A rectangular aluminium tube under a pot table, 70 by 30 mm outside with a 2 mm wall, carries drain hoses and sensor leads, and each end needs closing against soil while they pass through. Measured from the middle of the end along its long side, two 10 mm hoses leave one end at +14 and -14 mm, and two 3.5 mm leads enter the other at 14 mm on one side. The greenhouse is sunny and damp, nothing pulls on the closure, and four are needed a year.

Four pieces a year pay for no mould, so I print them, in ASA because it stands sun and damp. One shape serves both ends: two holes of 10.4 mm, 14 mm either side of the middle. The hoses pass with 0.2 mm all round, and at the other end one hole takes both leads. The second has nothing to carry there, and the leads fill less than a quarter of the first (19 of 85 mm²), so left open both would let in soil. I therefore have both holes at that end filled with neutral-cure silicone sealant, 3 mm deep and worked in round each lead, once the leads are through. A non-sag grade stays in the holes while it cures, and neutral cure gives off no acid to attack the aluminium. The price of a single shape is this small job, and cutting the sealant out if a lead is ever changed.

The face is 70 by 30 mm and 3 mm thick, flush with the tube. Behind it a hollow rim goes 10 mm into the bore. The rim is 65.7 by 25.7 mm, which leaves 0.15 mm a side in the 66 by 26 opening: enough for a printed part to enter, and a fair gap for glue. Its wall is 2 mm, so the hoses run on freely inside it.

It prints lying on its outer face. The rim then rises straight up and needs no support, and the visible side comes out smooth.

The model, in build123d:

```python
"""Beam cap."""

from functools import cache
from build123d import *

BEAM_W = 70
BEAM_H = 30
BEAM_WALL = 2
BEAM_CAP_T = 3
BEAM_CAP_HOLE = 14
HOSE_D = 10
CLEAR = {3: 3.4, 4: 4.5, 5: 5.5, 6: 6.6, 8: 9}
Z = Vector(0, 0, 1)
ON_END = (Align.CENTER, Align.CENTER, Align.MIN)
CUT = Mode.SUBTRACT


def level(points, z):
    return [(x, y, z) for x, y in points]


def holes(d, depth, points, way=-Z, sunk=False):
    """Holes that enter at the points; d is the size of the screw if they are countersunk (ISO 10642)."""
    with Locations(*[Plane(p, z_dir=way) for p in points]):
        Cylinder((CLEAR[d] if sunk else d) / 2, depth, align=ON_END, mode=CUT)
        if sunk:
            Cone(1.12 * d, d / 2, 0.62 * d, align=ON_END, mode=CUT)


def both(x, ys):
    """Points on the left and the right of the middle."""
    return [(s * x, y) for s in (-1, 1) for y in ys]


@cache
def make_beam_cap():
    with BuildPart() as cap:
        Box(BEAM_W, BEAM_H, BEAM_CAP_T, align=ON_END)
        with BuildSketch(Plane.XY.offset(BEAM_CAP_T)):
            RectangleRounded(BEAM_W - 2 * BEAM_WALL - 0.3, BEAM_H - 2 * BEAM_WALL - 0.3, 2)
            RectangleRounded(BEAM_W - 2 * BEAM_WALL - 4.3, BEAM_H - 2 * BEAM_WALL - 4.3, 1, mode=CUT)
        extrude(amount=10)
        holes(HOSE_D + 0.4, BEAM_CAP_T, level(both(BEAM_CAP_HOLE, [0]), BEAM_CAP_T))  # at the leads' end both are filled with sealant
    return cap.part


result = make_beam_cap()
```
